Please design the removable flask tray of a shaking incubator, 600 a year. Positions are from its middle, y to the rear. It lies on a flat table between side rails 481 mm apart and against a rear stop at y = 210.5.

Two cones stand on the table at x = ±169.7, y = −199: 12 mm at the base, 60° included angle, 3.3 mm high. They locate the tray, yet it must slide in over them from the front. One M6 screw at x = 0, y = −169.7 holds it down. A handle is fixed from below by M4 countersunk screws at x = ±232, y = −201.

Flask clamps have four M4 screws on squares of 28.28 or 84.84 mm and should fit in as many places as possible. Their screws reach 4.5 mm below the tray's top. Loaded, the tray weighs 12 kg and is shaken with 263 N. Medium, detergent and ethanol reach it.

The tray rests on the table everywhere but round the cones, so its thickness follows from the clamp screws. I take 4.76 mm aluminium plate: it gives M4 nearly seven threads, and a screw end 4.5 mm down stays off the table. The blank weighs 2.6 kg and is anodised.

It measures 480 × 420 mm, which leaves 0.5 mm to each rail and to the stop. Both clamp squares fit one grid of 28.28 mm, so I fill the plate with 16 × 14 = 224 threads.

The outline is lasered, then holes are drilled and tapped. Two 60° seats, 11.8 mm wide underneath, fit the cones, and the M6 screw through a 6.6 mm hole draws them together. With seats as wide as the cones, 12 mm, the tray would land on the table just as they meet, and a seat cut 0.1 mm too wide would leave 0.1 mm of play that the screw can't take up. At 11.8 mm they meet the cones while the tray is still 0.1 / tan 30° = 0.17 mm up there, or 0.09 mm with a seat cut that much too wide. The screw, midway between them, bends the plate down to the table and so presses both seats onto their cones. To let the tray slide in, the rear edge is milled underneath at 30° to a height of 3.5 mm, just over the cones' 3.3 mm. The handle's screw heads are sunk into the underside so that it lies flat.

The model, in build123d:

```python
"""Tray."""

import math
from build123d import *

CLEAR = {3: 3.4, 4: 4.5, 5: 5.5, 6: 6.6, 8: 9}
SINKS = {4: 9, 6: 13.5}
CONE_D = 12
CONE_ANGLE = 60
TRAY_W = 480
TRAY_D = 420
TRAY_T = 4.76
TRAY_R = 5
CONE_HOLE = 8
CONE_SEAT = CONE_D - 0.2  # narrower than the cones, so that it meets them before the tray is down
RAMP_H, RAMP_ANGLE = 3.5, 30  # the rear edge rides up over the cones
GRID, GRID_COUNT = 28.28, (16, 14)
CONES, TRAY_SCREW = [(-6 * GRID, -199), (6 * GRID, -199)], (0, -6 * GRID)
HANDLE_SPAN = 464
HANDLE_Y = -201
FLIP = Rot(180, 0, 0)


def about(middle, length):
    return middle - length / 2, middle + length / 2


HANDLE_SCREWS = [(x, HANDLE_Y) for x in about(0, HANDLE_SPAN)]
RAMP_L = RAMP_H / math.tan(math.radians(RAMP_ANGLE))

with BuildPart() as tray:
    with BuildSketch():
        RectangleRounded(TRAY_W, TRAY_D, TRAY_R)
        with GridLocations(GRID, GRID, *GRID_COUNT):  # M4
            Circle(2, mode=Mode.SUBTRACT)
        with Locations(TRAY_SCREW):
            Circle(CLEAR[6] / 2, mode=Mode.SUBTRACT)
    extrude(amount=TRAY_T)
    with BuildSketch(Plane.YZ):
        Polygon((TRAY_D / 2 - RAMP_L, 0), (TRAY_D / 2, 0), (TRAY_D / 2, RAMP_H), align=None)
    extrude(amount=TRAY_W, both=True, mode=Mode.SUBTRACT)
    with Locations(*[Pos(x, y) * FLIP for x, y in CONES]):  # the screw draws these seats onto the cones, without play
        CounterSinkHole(CONE_HOLE / 2, CONE_SEAT / 2, counter_sink_angle=CONE_ANGLE)
    with Locations(*[Pos(x, y) * FLIP for x, y in HANDLE_SCREWS]):
        CounterSinkHole(CLEAR[4] / 2, SINKS[4] / 2, counter_sink_angle=90)

result = tray.part
```
